Between a robot's body and its camera sits this link, which holds one servo for tilt and one for pan. The pan axis lies 78 mm ahead of the tilt axis and at right angles to it. Each servo has a case of 40.4 x 20 mm, 26.7 mm deep below its ears, ear holes on 49.5 x 10 mm, and its output 10.1 mm from the case's middle. The ears' undersides lie 7 mm from the neck's centreline. The lead leaves the case end nearest the output, 22 mm below the ears. A U bracket embraces each axis, its legs 24 mm to either side and its back 27 mm away; opposite the output it turns on a bush held by an M3 screw. Servo torque peaks at 3.2 N m. Six a year.

The two axes must stay square, so I mill both cradles from one piece of 6061-T6 instead of bolting two together. Each cradle is a frame 20 mm wide, with 0.3 mm of play round the servo and a 3.5 mm floor. Four M4 threads, 7 mm deep, take the ears' screws.

The servo slides in from the side. Its lead would foul the end post, so that post has a window, open on the side from which the servo comes.

An M3 thread through the floor lies on the output's axis and holds the pivot bush. The floor stops 0.5 mm short of the bracket's leg. The ends reach 19 mm beyond each axis and swing at 21.5 mm radius, inside the bracket's 27 mm.

The cradles join over 17 x 17 mm. The weakest section is a cradle's floor, 3.5 mm thick with 17 mm of width left beside the M3 hole. If it took 3.2 N m alone, it would see about 92 MPa, a third of the alloy's yield strength.

CAD program (build123d, mm):

```python
"""Neck."""

from functools import cache
from build123d import *

NECK = 78  # between the servos' axes
PITCH = {2: 0.4, 2.5: 0.45, 3: 0.5, 4: 0.7, 5: 0.8, 6: 1}
SERVO_L = 40.4
SERVO_W = 20
SERVO_DOWN = 26.7
SERVO_AXIS = 10.1
SERVO_HOLES = (49.5, 10)
SERVO_BOOT_Z = -22
BOOT_WINDOW = (8.4, 7)
SERVO_MID = SERVO_AXIS - SERVO_L / 2
HORN_TOP = 17
BRACKET_IN = 24
SERVO_SEAT = BRACKET_IN - HORN_TOP  # from the neck's axis to the underside of the ears
NECK_POST, NECK_PLAY, IDLER_GAP = 8.6, 0.3, 0.5
NECK_FILLET, NECK_THREAD = 4.5, 7
X, Y, Z = Vector(1, 0, 0), Vector(0, 1, 0), Vector(0, 0, 1)
DOWN = (Align.CENTER, Align.CENTER, Align.MAX)
SIDES = (-1, 1)


def bore(mouths, way, d, depth, lead=0):
    """Holes that open toward way."""
    with Locations(*[Plane(p, z_dir=way) for p in mouths]):
        Cylinder(d / 2, depth, align=DOWN, mode=Mode.SUBTRACT)
        if lead:
            Cone(d / 2, d / 2 + lead, lead, align=DOWN, mode=Mode.SUBTRACT)


def tapped(mouths, way, d, depth):
    """Blind threads, drilled three pitches deeper."""
    bore(mouths, way, d, depth)
    bore(mouths, way, d - PITCH[d], depth + 3 * PITCH[d])


def block(x, y, z, mode=Mode.ADD):
    """A box between two values of each coordinate."""
    with Locations((sum(x) / 2, sum(y) / 2, sum(z) / 2)):
        Box(abs(x[1] - x[0]), abs(y[1] - y[0]), abs(z[1] - z[0]), mode=mode)


NECK_FLOOR = IDLER_GAP - BRACKET_IN
SERVO_SCREWS = [(SERVO_MID + a * SERVO_HOLES[0] / 2, b * SERVO_HOLES[1] / 2) for a in SIDES for b in SIDES]
PITCH_SERVO = Plane((0, SERVO_SEAT, 0), x_dir=-X, z_dir=Y)
YAW_SERVO = Plane((NECK, 0, SERVO_SEAT), x_dir=X, z_dir=Z)


@cache
def make_neck():
    """Two cradles at right angles, into which the servos slide from the side; the pitch axis is y."""
    room = SERVO_L / 2 + NECK_PLAY
    with BuildPart() as neck:
        for seat in (PITCH_SERVO, YAW_SERVO):
            with Locations(seat):
                block((-NECK / 2, SERVO_MID + room + NECK_POST), (-SERVO_W / 2, SERVO_W / 2), (NECK_FLOOR - SERVO_SEAT, 0))
                block((SERVO_MID - room, SERVO_MID + room), (-SERVO_W / 2, SERVO_W / 2), (-SERVO_DOWN - NECK_PLAY, 0), Mode.SUBTRACT)
                block((SERVO_MID + room, SERVO_MID + room + NECK_POST), (-BOOT_WINDOW[0] / 2, SERVO_W / 2), (SERVO_BOOT_Z - BOOT_WINDOW[1] / 2, SERVO_BOOT_Z + BOOT_WINDOW[1] / 2), Mode.SUBTRACT)
            tapped([seat.from_local_coords(p) for p in SERVO_SCREWS], seat.z_dir, 4, NECK_THREAD)
            bore([seat.from_local_coords((0, 0, -SERVO_DOWN))], seat.z_dir, 3, BRACKET_IN)
        fillet(neck.edges().filter_by(Axis.Z).sort_by_distance((NECK / 2, -SERVO_W / 2, 0))[0], NECK_FILLET)
    return neck.part


result = make_neck()
```
